A nylon track wheel, 70 mm wide with a 48 mm bore, needs a rigid seat for its two 6004 bearings, 42 mm outside and 12 mm wide. Measured from the wheel's outer side face, the bearings must lie from 4 to 16 mm and from 53 to 65 mm deep, with a 37 mm spacer between their inner rings. The wheel has four M5 threads on a 63 mm circle in that face and is closed to 42 mm at 65.5 mm depth; it carries 1.8 kN at 120 rpm in dust, and an arm stands 19 mm from the face. Yearly need: 240 hubs.

Nylon creeps under a press fit and would let the bearings loosen, so they go into an aluminium hub that is screwed to the wheel. It is turned from 6061-T6 bar.

The sleeve is 47.95 mm outside, an easy fit in the 48 mm bore, and ends at 65 mm, half a millimetre short of the wheel's lip. A flange of 74 x 3 mm takes the four screws through 5.5 mm holes. With the screw heads on it the flange still stays well clear of the arm.

Each end has a bearing seat, drawn at 41.98 mm for an N7 fit. Between them the bore narrows to 37 mm over 37 mm of length, which gives each outer ring a 2.5 mm shoulder and matches the spacer. The wall over the seats is 3 mm, backed by the nylon. The seat at the flange end is 19 mm deep, so that its bearing lies 7 mm in and the pair straddles the track's middle.

CAD program (FreeCAD, mm):

```python
"""Tip hub. Z runs into the wheel from the flange's outer face, so the wheel's outer side face lies at z = 3."""

import math
import FreeCAD as App
import Part
from FreeCAD import Vector

CLEAR = {3: 3.4, 4: 4.5, 5: 5.5, 6: 6.6, 8: 9, 10: 11}  # clearance holes
SMALL_D = 42
SMALL_W = 12
WHEEL_BORE, WHEEL_FLANGE, WHEEL_SEAT, WHEEL_SHOULDER = 48, 3, SMALL_D - 0.02, 37  # each nylon wheel is screwed to an aluminium hub, with an N7 seat at either end
TIP_W = 70
TIP_SEAT = (5, 66)
TIP_HUB, TIP_HUB_PCD = (74, TIP_W + WHEEL_FLANGE - TIP_SEAT[1], TIP_W + WHEEL_FLANGE - TIP_SEAT[0]), 63  # flange; from it to the first bearing; length


def circle_of(pcd, count, start=0):
    """Points of a bolt circle."""
    return [(pcd / 2 * math.cos(a), pcd / 2 * math.sin(a)) for a in (math.radians(start + 360 * k / count) for k in range(count))]


TIP_HUB_SCREWS = circle_of(TIP_HUB_PCD, 4, 45)


def contour(corners, inside=False):
    """A turned outline as points in the XZ plane, from corners (diameter, z, chamfer) that run from one end face to the other."""
    way = 1 if inside else -1
    points = [Vector(c[0] / 2, 0, c[1]) for c in corners]
    points = [points[0] + Vector(way, 0, 0), *points, points[-1] + Vector(way, 0, 0)]
    line = []
    for corner, before, here, after in zip(corners, points, points[1:], points[2:]):
        line += [here + (other - here).normalize() * corner[2] for other in (before, after)] if len(corner) > 2 else [here]
    return line


def half_section(outside, bore):
    """The face that a turned piece is revolved from."""
    points = contour(outside) + contour(bore, True)[::-1]
    return Part.Face(Part.makePolygon(points + points[:1]))


def wheel_hub_outlines(flange, first, length):
    sleeve, near, far = WHEEL_BORE - 0.05, first + SMALL_W, length - SMALL_W
    return ([(flange, 0, 0.5), (flange, WHEEL_FLANGE), (sleeve, WHEEL_FLANGE), (sleeve, length, 0.6)],
            [(WHEEL_SEAT, 0, 0.6), (WHEEL_SEAT, near), (WHEEL_SHOULDER, near), (WHEEL_SHOULDER, far), (WHEEL_SEAT, far), (WHEEL_SEAT, length, 0.6)])


sizes = TIP_HUB
screws = TIP_HUB_SCREWS

hub = half_section(*wheel_hub_outlines(*sizes)).revolve(Vector(0, 0, 0), Vector(0, 0, 1), 360)
holes = [Part.makeCylinder(CLEAR[5] / 2, WHEEL_FLANGE + 2, Vector(x, y, -1)) for x, y in screws]
hub = hub.cut(holes)

result = hub
Part.show(result)
```
